When the back-up battery of a robot's encoders runs down, its circuit board has to come out through the connector plate without disturbing the plugs. This part closes the 48 × 64 mm window there and carries the board, which measures 46 × 62 and hangs on four M3 standoffs with 4 mm studs at (±19, ±27) from the window's middle. The plate has M4 threads at (±20, ±38); between lies a 2 mm rubber gasket, to be squeezed to 1.6. A connector's flange begins 31.5 mm to one side of the middle, the hall is dusty, and 200 are made yearly.

The hatch is both lid and carrier, so the board leaves with it through the window.

It is a flat plate of 60 × 88 mm. The width leaves 6 mm of gasket along each side of the window and stays 1.5 mm off the neighbouring connector. The ends are 12 mm deep, to take the four 4.5 mm screw holes.

I laser-cut it from 4.76 mm S235. That thickness gives the standoffs' 4 mm studs their full length of thread, with no nuts outside. It also keeps the lid stiff between screws 76 mm apart, so the gasket stays pressed along the long sides. The corners are rounded to 6 mm. Paint keeps off rust.

CAD program (CadQuery, mm):

```python
"""Battery hatch."""

import cadquery as cq


def corners(x, y):
    return [(x, y), (-x, y), (-x, -y), (x, -y)]


CLEARANCE = {3: 3.4, 4: 4.5, 5: 5.5, 6: 6.6, 8: 9, 10: 11, 12: 13.5, 16: 17.5, 20: 22}
PLATE_T = 4.76
BOARD_HOLES = corners(19, 27)
HATCH = (60, 88)
HATCH_SCREWS = corners(20, 38)
BOARD_TAPS = 3


hatch = (
    cq.Workplane("XY")
    .rect(*HATCH)
    .extrude(PLATE_T)
    .edges("|Z")
    .fillet(6)
)
hatch = (
    hatch.cut(cq.Workplane("XY").pushPoints(HATCH_SCREWS).circle(CLEARANCE[4] / 2).extrude(PLATE_T))
    .cut(cq.Workplane("XY").pushPoints(BOARD_HOLES).circle(BOARD_TAPS / 2).extrude(PLATE_T))
)

result = hatch
```
